This door closes the battery bay in the belly of a toy for small children. A parent opens it with a screwdriver; a child must not be able to.

All sizes in mm. x = 0 is the middle, y = 0 one end of the bay, z = 0 the tray's rim, outside is -z.

- Tray: 47.6 wide, from y = -1.6 to 56.6.
- At y = -1.45 to -3.1 the tray has a bar, its top at z = -2.6. Cheeks divide the space above it into three gaps, 10.4 wide, at x = 0 and ±12.4. The cheeks reach in to y = -0.55.
- At the other end a lug, 8 across, takes a 2.6 screw at y = 59.6. The screw's head is 4.9 across.
- The screw must stay in the door when it is open. A nylon washer, 5 x 0.3, grips its thread for that.
- The body's opening leaves 0.15 round the tray and lug. Beyond the tray's end at y = 56.6 the belly's outside lies at z = 0.4 or more, so the door can pass over it.
- Three cells of 23 g strike the door when the toy falls 0.85 m.

Build rate: 100,000 a year.

A flat plate with hooks at one end and a screw at the other needs only one fastener. ABS, injection moulded, is tough enough for a door that is dropped and handled.

The plate is 2.4 mm thick, which fits over the bar with 0.2 mm to spare and gives it stiffness under the cells. It is 47.2 mm wide, 0.2 mm inside the tray on each side.

Three tabs, 10 mm wide, reach 3.2 mm past the bay's end and hook over the bar. They share the cells' blow, and the cheeks keep them in place sideways. The door goes in about 2 mm toward the screw's end, at a slant, since the captive screw's tip stands out over the lug. It slides forward until the tabs lie over the bar, and then swings shut.

At the other end the plate narrows from 20.5 mm at its edge to a round tongue over the lug. From outside the screw's head sinks 0.8 mm into it and bears on a floor 1.3 mm thick. From inside a recess 0.3 mm deep takes the nylon washer flush, so the screw is captive and the door still lies flat on the lug.

CAD program (CadQuery, mm):

```python
"""Battery door."""

import math
import cadquery as cq

BIG = 2.6
SCREW_FLOOR = 1.6
RUN = 0.2
BAY_W = 44.4
BAY_L = 55
TRAY_WALL = 1.6
DOOR_T = 2.4
DOOR_SCREW_Y = 59.6
DOOR_LUG = 8
DOOR_NECK = 24
DOOR_TAB = 10
DOOR_CHEEK = 2
KEEPER = (2.2, 5, 0.3)  # a nylon washer on its thread keeps the screw in the door


def polar(radius, degrees):
    return radius * math.cos(math.radians(degrees)), radius * math.sin(math.radians(degrees))


def beside(point, radius, degrees):
    return tuple(a + b for a, b in zip(point, polar(radius, degrees)))


def head_d(size):
    return round(1.9 * size, 1)


TAB_GAP = DOOR_TAB / 2 + RUN  # half the room between two cheeks
TAB_X = [k * (2 * TAB_GAP + DOOR_CHEEK) for k in (-1, 0, 1)]

wide = BAY_W / 2 + TRAY_WALL - 0.2

plate = (
    cq.Workplane("XY")
    .pushPoints([(0, BAY_L / 2 + 0.5)])
    .rect(2 * wide, BAY_L + 2 * TRAY_WALL - 1.4)
    .extrude(-DOOR_T)
    .edges("|Z")
    .fillet(1.5)
)
tabs = (
    cq.Workplane("XY")
    .pushPoints([(x, 0) for x in TAB_X])
    .rect(DOOR_TAB, 4 * TRAY_WALL)
    .extrude(-DOOR_T)
    .edges("|Z")
    .fillet(0.8)
)
neck = (
    cq.Workplane("XY")
    .polyline([(-DOOR_NECK / 2, BAY_L), (DOOR_NECK / 2, BAY_L), *(beside((0, DOOR_SCREW_Y), DOOR_LUG / 2 - 0.1, a) for a in (50, 130))])
    .close()
    .extrude(-DOOR_T)
)
lug = (
    cq.Workplane("XY")
    .pushPoints([(0, DOOR_SCREW_Y - 2)])
    .slot2D(4 + DOOR_LUG, DOOR_LUG, 90)
    .extrude(-DOOR_T)
)
head = (
    cq.Workplane("XY", origin=(0, DOOR_SCREW_Y, -SCREW_FLOOR))
    .circle((head_d(BIG) + 0.4) / 2)
    .extrude(-DOOR_T)
)

door = (
    plate.union(tabs)
    .union(neck)
    .union(lug)
    .pushPoints([(0, DOOR_SCREW_Y)])
    .cboreHole(BIG + 0.2, KEEPER[1] + RUN, KEEPER[2])
    .cut(head)
)

result = door
```
